The gripper's name has to be readable from the front of the robot cell.
- Surface: a vertical anodised cylinder, 125 mm in diameter.
- Free band: from 6 to 28 mm above the mounting face, with a joint at its lower edge that must stay uncovered.
- An overhang above the band ends 2.5 mm outside the cylinder; stay within it.
- Gloves and rags brush past, and chips fall on it.
- It stays on for the gripper's life, without holes in the housing.
- 400 a year.

With no holes allowed, it is glued, so it must lie close all over. Across its 36 mm width the cylinder falls away by 2.6 mm. A flat plate would keep pulling at the glue, so the blank is rolled to the 125 mm diameter first.

It is laser-cut from 5052-H32, 0.5 mm thick: easy to roll, and well inside the overhang. At 9 mm high it leaves room in the band above and below. The ends are full half-rounds, since a square corner is where a rag would start to lift it. Paint gives the ground for the name.

The part in CadQuery (millimetres):

```python
"""Badge. Rolled to the barrel; its z points outward."""

import cadquery as cq

BARREL_D = 125
FOIL_T = 0.5
BADGE_W = 36
BADGE_H = 9

foil = (
    cq.Workplane("XZ")
    .center(0, -BARREL_D / 2)
    .circle(BARREL_D / 2 + FOIL_T)
    .circle(BARREL_D / 2)
    .extrude(BADGE_H, both=True)
)

badge = (
    cq.Workplane("XY")
    .workplane(offset=-BADGE_H)
    .slot2D(BADGE_W, BADGE_H)
    .extrude(2 * BADGE_H)
    .intersect(foil)
)

result = badge
```
